A cover for the electronics on a walking robot's deck. It also holds the controls, and people will lift the whole robot by it: 2.6 kg. Datum: the deck surface under the cover's middle, x left, y rearward, mm. The robot's middle, near which its weight is centred, lies 32 forward of it.

The deck has M2.5 threads at (±49.6, 0) and (±44.4, ±58.3). Leads loop up to 23 high and out to 36 either side of the centre line. A Micro-USB plug, 10.6 × 8.5, is pushed straight down at (−27.5, 27).

It carries:
- a push button in the middle, 12 mm thread, reaching 16 down from its bezel;
- a voltmeter behind it, digits to be seen from above, held by two M2 screws 28 apart;
- a self-adhesive camera looking forward, 11 mm square, with an 8.5 mm lens barrel.

Indoor use, 600 a year.

Six screw points and a plug that must get past suggest a roof on six separate legs, not a closed box. I cut it as one blank from 1.5 mm 5052-H32 and fold it, each leg from its foot inward, so no joints are needed.

The roof's underside is 29.5 mm up, 6 mm over the lead loops. Its edge is only 20.5 mm from the centre line at the middle legs, so wings rising at 25° carry those legs out to 37 mm before they turn down, outside the leads. The USB plug passes between two wings. Each leg broadens to 34 mm as a shield and narrows to a 16 mm foot with one screw. Lifting puts about 4 N on each foot on average, but the weight hangs 32 mm ahead of the cover's middle, so the front two take about 8 N each and the rear two under 1 N.

The button has a 12.2 mm hole, and the meter a window of 23.4 × 10.4 mm between its screws. A tab folded down in front holds the camera behind an 8.8 mm hole, 19 mm above the deck. Small slots beside the tab's bend stop it tearing.

CAD program (CadQuery, mm):

```python
"""Canopy. A roof on six winged legs, with the camera's tab in front; the roof's underside is z = 0."""

import math
import cadquery as cq

SHEET = 1.5
CORNER_R = 1
BEND_R = SHEET  # every bend has one thickness of inside radius
BEND_OUT = BEND_R + SHEET
M2_HOLE = 2.4
M25_HOLE = 2.9
RELIEF = (2 * SHEET, SHEET)  # a slot centred on the edge, beside a bend
CANOPY_H = 29.5
ROOF_HALF = 20.5
CORNER_LEG_AT, CORNER_LEG_WAY = (18, 46), 25
MIDDLE_ROOT, CORNER_ROOT = 42, 21
WING_L, WING_RISE, CANOPY_LEG_SLOPE = 14.5, 25, 81
CANOPY_LEG_TOP, CANOPY_LEG_W, CANOPY_SHOULDER = 21, 34, 10
CANOPY_FOOT_W, CANOPY_FOOT_L, CANOPY_FOOT_HOLE = 16, 8.5, 4.5
TAB_W, TAB_L, TAB_TIP, TAB_CUT, LENS_DOWN, LENS_D = 17, 18, 8, 7, 9, 8.5
BUTTON_D = 12
METER_Y, METER_WINDOW = 24.5, (23.4, 10.4)
METER_SCREWS = 28


def sin(degrees):
    return math.sin(math.radians(degrees))


def cos(degrees):
    return math.cos(math.radians(degrees))


def both_sides(half):
    """The right half of an outline, completed by its mirror image and closed."""
    return [*half, *[(-x, y) for x, y in reversed(half) if x], half[0]]


def grid(width, length):
    return [(x * width / 2, y * length / 2) for y in (-1, 1) for x in (-1, 1)]


def bend_start(face, at, way):
    return face * cq.Location((at[0], at[1], 0), (0, 0, 1), way - 90)


def beyond(face, at, way, angle):
    """The underside of the flange beyond a bend. The bend starts at `at` on the underside `face` and runs on
    toward `way`; a positive angle folds up. On the flange, y leads away from the bend."""
    centre = 2 * SHEET if angle > 0 else -SHEET
    return bend_start(face, at, way) * cq.Location((0, 0, centre), (1, 0, 0), angle) * cq.Location((0, 0, -centre))


def bend(piece, face, at, way, angle, width):
    """Adds that bend to the piece, and gives the flange's underside."""
    upright = bend_start(face, at, way) * cq.Location((0, 0, 0), (1, 0, 0), 90)
    hinge = ((0, 2 * SHEET), (1, 2 * SHEET)) if angle > 0 else ((0, -SHEET), (-1, -SHEET))
    curve = cq.Workplane(cq.Plane(upright)).moveTo(0, SHEET / 2).rect(width, SHEET).revolve(abs(angle), *hinge)
    return piece.union(curve), beyond(face, at, way, angle)


def reliefs(at, width):
    """Where the edge is nicked on both sides of a bend that starts at `at`."""
    return [(at[0] + side * (width + RELIEF[1]) / 2, at[1]) for side in (-1, 1)]


ROOF = cq.Location((0, 0, 0))
CANOPY_LEGS = [((side * ROOF_HALF, 0), 90 - side * 90, MIDDLE_ROOT) for side in (-1, 1)] + [
    ((x * CORNER_LEG_AT[0], y * CORNER_LEG_AT[1]), y * (90 - x * (90 - CORNER_LEG_WAY)), CORNER_ROOT) for x, y in grid(2, 2)]
ROOF_CORNER = [(CORNER_LEG_AT[0] - k * CORNER_ROOT / 2 * sin(CORNER_LEG_WAY), CORNER_LEG_AT[1] + k * CORNER_ROOT / 2 * cos(CORNER_LEG_WAY)) for k in (-1, 1)]
ROOF_END = ROOF_CORNER[1][1]
LEG_TOP = beyond(beyond(ROOF, (0, 0), 0, WING_RISE), (0, WING_L), 90, -WING_RISE - CANOPY_LEG_SLOPE)
CANOPY_LEG_L = (CANOPY_H + LEG_TOP.toTuple()[0][2] - BEND_OUT * (1 - cos(CANOPY_LEG_SLOPE))) / sin(CANOPY_LEG_SLOPE)
METER_EARS = [(side * METER_SCREWS / 2, METER_Y) for side in (-1, 1)]

quarter = [(ROOF_HALF, MIDDLE_ROOT / 2), *ROOF_CORNER]
canopy = (
    cq.Workplane("XY")
    .polyline(both_sides([(x, -y) for x, y in reversed(quarter)] + quarter))
    .close()
    .extrude(SHEET)
    .pushPoints(reliefs((0, -ROOF_END), TAB_W))
    .slot2D(*RELIEF, 90)
    .moveTo(0, 0)
    .circle(BUTTON_D / 2 + 0.1)
    .moveTo(0, METER_Y)
    .rect(*METER_WINDOW)
    .pushPoints(METER_EARS)
    .circle(M2_HOLE / 2)
    .cutBlind(SHEET)
)

shield = (
    cq.Sketch()
    .polygon(both_sides([(CANOPY_LEG_TOP / 2, 0), (CANOPY_LEG_W / 2, CANOPY_SHOULDER), (CANOPY_FOOT_W / 2, CANOPY_LEG_L)]))
    .vertices(">>Y[1]")
    .fillet(2 * CORNER_R)
    .reset()
)
foot = (
    cq.Sketch()
    .polygon(both_sides([(CANOPY_FOOT_W / 2, 0), (CANOPY_FOOT_W / 2, CANOPY_FOOT_L)]))
    .vertices(">Y")
    .fillet(2 * CORNER_R)
    .reset()
    .push([(0, CANOPY_FOOT_HOLE)])
    .circle(M25_HOLE / 2, mode="s")
    .reset()
)
for at, way, root in CANOPY_LEGS:
    canopy, wing = bend(canopy, ROOF, at, way, WING_RISE, root)
    canopy = canopy.union(
        cq.Workplane(cq.Plane(wing))
        .polyline(both_sides([(root / 2, 0), (CANOPY_LEG_TOP / 2, WING_L)]))
        .close()
        .extrude(SHEET)
    )
    canopy, leg = bend(canopy, wing, (0, WING_L), 90, -WING_RISE - CANOPY_LEG_SLOPE, CANOPY_LEG_TOP)
    canopy = canopy.union(cq.Workplane(cq.Plane(leg)).placeSketch(shield).extrude(SHEET))
    canopy, sole = bend(canopy, leg, (0, CANOPY_LEG_L), 90, CANOPY_LEG_SLOPE, CANOPY_FOOT_W)
    canopy = canopy.union(cq.Workplane(cq.Plane(sole)).placeSketch(foot).extrude(SHEET))

tab = (
    cq.Sketch()
    .polygon(both_sides([(TAB_W / 2, 0), (TAB_W / 2, TAB_L - TAB_CUT), (TAB_TIP / 2, TAB_L)]))
    .vertices("not <Y")
    .fillet(CORNER_R)
    .reset()
    .push([(0, LENS_DOWN)])
    .circle(LENS_D / 2 + 0.15, mode="s")
    .reset()
)
canopy, front = bend(canopy, ROOF, (0, -ROOF_END), -90, -90, TAB_W)
canopy = canopy.union(cq.Workplane(cq.Plane(front)).placeSketch(tab).extrude(SHEET))

result = canopy
```
